Insulating body for a relay's 15 rear screw terminals. Datum: board face z 0; y from the relay's rear; x from centre.
- Small poles at x 45, 40, 35, 30, −35, −40, −45; large ones every 7.5 from 23.75 to −28.75.
- Steel cages, 4.0 and 6.4 wide, 5 long, centred at y 8.3, rise 3.6 from open. Open tops: z 11.6 and 12.3. Front aprons reach y 4.75 and 4.3, down to z 1.65.
- Screw heads, 4 round, top at z 18.1, must stay captive; 3.5 screwdriver from above.
- Contact blades 2 and 4 wide, z 8.9 to 9.9, enter from behind and need holding.
- Wires, 2.5 and 4 mm², enter from the rear.
- 0.4 N m per screw; 60 N wire pull.
- Room: x ±48, y 2.0 to 14.4, z 17.6, or 20.3 between y 5.3 and 11.6. Its corner at y 2.0, z 17.6 is rounded at 3.
- 20,000 a year.

Fifteen poles side by side need a tough, flame-retardant insulator that moulds thin: PA6 V0.

Each pole is a pocket open towards the board, so cage and screw go in from below. At the board it leaves the cage 0.2 mm a side, less further in, and it stops the cage turning with the screw. That leaves partitions of 0.6 mm between small poles and 0.7 mm between large ones, about the least I would mould here.

Above each screw head is a lip 1.6 mm thick. Its 3.65 mm bore passes the screwdriver but not the 4 mm head. On unscrewing, the head pushes against this lip and drives the cage down.

Wire mouths funnel in to throats of 2.6 and 4.4 mm. The throat's roof is 0.25 mm above the blade's underside, so the wire is clamped by metal and not by plastic.

The back wall, thickened by a rail, has slots 0.1 mm narrower than the blades, with flared mouths, and grips them. Slides form the mouths and slots.

The small poles' pockets have tapered to 4.13 mm wide at z 15.4. If the 4.22 mm bore for the screw head began only there, the core's tip would catch by 0.04 mm a side. So the bore begins at z 10, where the pocket is as wide; the partitions keep 0.77 mm there. It tapers by 0.25° a side, to 4.15 mm under the lip, so the core comes free and the head still has 0.07 mm a side.

The part in CadQuery (millimetres):

```python
"""Terminal housing C."""

import math

import cadquery as cq

DRAFT = 0.5
SEAM = 11.6
CARD_W = 95.6
PITCH = {"narrow": 5, "wide": 7.5}
BLOCK_H, BLOCK_FACE, BLOCK_CREST, SCREW_Y = 20, 2.1, 5.7, 8.3
BLOCK_BROW, BLOCK_STEP, BLOCK_BACK, RAIL_BACK, RAIL_H = 12.2, 17.4, 12.2, 13.4, 3.6
MOUTH_W, MOUTH_H = {"narrow": 4, "wide": 5}, {"narrow": 5.5, "wide": 4.7}
FUNNEL_W, FUNNEL_H, SILL = {"narrow": 2.8, "wide": 4.9}, 4.6, 5.3
THROAT_W, OPENING = {"narrow": 2.6, "wide": 4.4}, 3.6
THROAT_H = OPENING + 0.3  # its roof lies above the blade's underside, so the wire is clamped between metal
CAGE_L, CAGE_T, CAGE_R = 5, {"narrow": 0.7, "wide": 1}, {"narrow": 0.35, "wide": 0.5}  # for 1300 N on the wire
CORNER, LAP_GAP = {"narrow": 0, "wide": 0.1}, 0.02  # the blade meets the cage's round corners this much early
BLADE_W = {"narrow": 2, "wide": 4}
BLADE_T = 1
BLADE_GRIP = 0.1
POINT = 0.3
BLADE_Z = SILL + OPENING
BLADE_TOP, RUN_OUT = BLADE_Z + BLADE_T, 0.25  # an open cage can sink this much further
ROOF = {kind: BLADE_TOP + RUN_OUT + CORNER[kind] for kind in PITCH}
ROOF_TOP = {kind: ROOF[kind] + 2 * CAGE_T[kind] + LAP_GAP for kind in PITCH}
HEAD_D = 4
ACCESS_D = 3.9
SHANK = 6.6
HEAD_H = 1.6
LIP_D, LIP_Z = 3.65, BLADE_TOP + SHANK + HEAD_H + 0.3  # passes an ISO 2380-1 blade of 0.6 x 3.5


def row(kinds):
    """Centre and kind of each pole of a centred terminal row."""
    widths = [PITCH[kind] for kind in kinds]
    return [(sum(widths[:i]) + (widths[i] - sum(widths)) / 2, kind) for i, kind in enumerate(kinds)]


ROW_C = row(["narrow"] * 3 + ["wide"] * 8 + ["narrow"] * 4)[::-1]  # its board hangs upside down


def loft_rects(*sections):
    """Ruled loft along y through upright rectangles, each given as y, middle height, width and height."""
    wires = [cq.Workplane("XZ", origin=(0, y, z)).rect(w, h).val() for y, z, w, h in sections]
    return cq.Workplane(obj=cq.Solid.makeLoft(wires, True))


def apron_face(kind):
    """From a cage's middle to the front of its apron."""
    return CAGE_L / 2 + CAGE_R[kind] + CAGE_T[kind]


def terminal_pocket(kind):
    """Room for one cage, its apron and its screw's head, open to the board."""
    reach = apron_face(kind) + 0.3
    cage = (
        cq.Workplane("XY", origin=(0, SCREW_Y, 0))
        .rect(THROAT_W[kind] + 2 * CAGE_T[kind] + 0.4, CAGE_L + 0.4)
        .extrude(ROOF_TOP[kind] + OPENING + 0.4, taper=DRAFT)
    )
    apron = (
        cq.Workplane("XY", origin=(0, SCREW_Y - reach / 2, 0))
        .rect(THROAT_W[kind] + 0.4, reach)
        .extrude(SILL + THROAT_H + 0.2, taper=DRAFT)
    )
    head = (
        cq.Workplane("XY", origin=(0, SCREW_Y, LIP_Z - 8.4))  # where a narrow pocket is as wide, so the core can leave
        .circle((HEAD_D + 0.22) / 2)
        .extrude(8.4, taper=DRAFT / 2)
    )
    return cage.union(apron).union(head)


def blade_slot(kind):
    """Grips a contact behind its cage; the mouth is flared."""
    w, h = BLADE_W[kind] - BLADE_GRIP, BLADE_T - 0.04
    return loft_rects(*[
        (y, BLADE_Z + BLADE_T / 2, w + flare, h + flare)
        for y, flare in ((SCREW_Y, 0), (RAIL_BACK - POINT, 0), (RAIL_BACK, POINT))
    ])


def wire_funnel(kind):
    sections = []
    for y, w, h in ((BLOCK_FACE, MOUTH_W[kind], MOUTH_H[kind]), (BLOCK_FACE + 1.2, FUNNEL_W[kind], FUNNEL_H),
                    (SCREW_Y - apron_face(kind) - 0.2, THROAT_W[kind], THROAT_H)):
        sill = SILL - (SCREW_Y - y) / 80
        sections.append((y, sill + h / 2, w, h))
    return loft_rects(*sections)


poles = ROW_C

low, high = (BLADE_Z + (BLADE_T + s * RAIL_H) / 2 for s in (-1, 1))
rail = [(BLOCK_BACK, low - 0.1), (RAIL_BACK, low), (RAIL_BACK, high), (BLOCK_BACK, high + 0.1)]  # bears the screwdriver's push
housing = (
    cq.Workplane("YZ")
    .polyline([(BLOCK_FACE, 0), (BLOCK_BACK, 0), *rail, (BLOCK_BACK, BLOCK_STEP), (SEAM - 0.1, BLOCK_STEP + 0.1),
               (SEAM - 0.1, BLOCK_H), (BLOCK_CREST, BLOCK_H), (BLOCK_CREST - 0.1, BLOCK_STEP + 0.1),
               (BLOCK_CREST - 1, BLOCK_STEP), (BLOCK_FACE, BLOCK_BROW)])
    .close()
    .extrude(CARD_W / 2, both=True)
)

# drafted ends
top_w = CARD_W - 2 * BLOCK_H * math.tan(math.radians(DRAFT))
housing = housing.intersect(
    cq.Workplane("XZ")
    .polyline([(-CARD_W / 2, 0), (CARD_W / 2, 0), (top_w / 2, BLOCK_H), (-top_w / 2, BLOCK_H)])
    .close()
    .extrude(-(RAIL_BACK + 1))
)

for kind in sorted({kind for _, kind in poles}):
    # the lip keeps the screw captive
    lip = cq.Solid.makeCone(LIP_D / 2, ACCESS_D / 2, BLOCK_H - LIP_Z, cq.Vector(0, SCREW_Y, LIP_Z))
    pole = terminal_pocket(kind).union(wire_funnel(kind)).union(blade_slot(kind)).union(cq.Workplane(obj=lip))
    for x, k in poles:
        if k == kind:
            housing = housing.cut(pole.translate((x, 0, 0)))

result = housing
```
